Design the weather cover for the top of an outdoor steel payment kiosk.

- The cabinet's flat top is 470 mm wide and runs from its front face, y = 0, to y = 395.
- Behind it, a 2 mm gap (y = 395 to 397) separates the body from the rear door. Water from the cover must not drip into that gap.
- A hood meets the cover at the front. Its outline is 470 mm wide and stands 50 mm above the cabinet top, with 25 mm outside radii at both shoulders. The two outlines must run on.
- Separate 1.5 mm plates close the front and rear ends.
- The cabinet top has slots for M4 screws, entered from inside, at x = ±217 and y = 110 and 345.
- No fixing may show or pierce the upper surface.
- Rain, sun, 0 to 45 °C. 150 a year.

One strip of 1.5 mm galvanised DX51D, bent round the whole section, keeps the top free of seams and holes. The 25 mm shoulders are rolled, with a 23.5 mm inside radius; the lower corners are ordinary brake bends.

The strip is 397 mm long. With an end plate on each end it covers y = 0 to 400, so its rear edge is 3 mm past the door gap and drips on to the door's top instead.

Both walls turn inward at the bottom as 32 mm flanges that lie on the cabinet. They carry four 5.4 mm holes for self-clinching M4 nuts at the given positions. The screws come up from inside, and a thief outside finds nothing to undo. Each hole centre is 14 mm from the flange's free edge.

The end plates are welded on before powder coating.

The model, in OpenSCAD:

```openscad
// Roof.

$fn = 96;

T = 1.5;
WIDTH = 470;
CLINCH_HOLE = 5.4;
ROOF_H = 50;
ROOF_L = 400;
ROOF_FLANGE = 32;
SHOULDER = 25;
ROOF_SCREWS = [for (x = [-217, 217], y = [110, 345]) [x, y]];

length = ROOF_L - 2 * T;
eps = 0.01;

// Section centred on x and standing on y = 0, with its own top and bottom radii
module rounded_section(width, height, r_top, r_bottom) {
    hull()
        for (side = [-1, 1]) {
            translate([side * (width / 2 - r_top), height - r_top])
                circle(r = r_top);
            translate([side * (width / 2 - r_bottom), r_bottom])
                circle(r = r_bottom);
        }
}

module inside() {
    translate([0, T])
        rounded_section(WIDTH - 2 * T, ROOF_H - 2 * T, SHOULDER - T, T);
}

// The open underside, between the two flanges
module opening() {
    translate([-WIDTH / 2 + ROOF_FLANGE, -eps])
        square([WIDTH - 2 * ROOF_FLANGE, T + 2 * eps]);
}

module screw_holes() {
    for (p = ROOF_SCREWS)
        translate([p[0], p[1], -eps])
            cylinder(d = CLINCH_HOLE, h = T + 2 * eps);
}

module roof() {
    difference() {
        translate([0, T + length, 0])
            rotate([90, 0, 0])
                linear_extrude(height = length)
                    difference() {
                        rounded_section(WIDTH, ROOF_H, SHOULDER, 2 * T);
                        inside();
                        opening();
                    }
        screw_holes();
    }
}

roof();
```
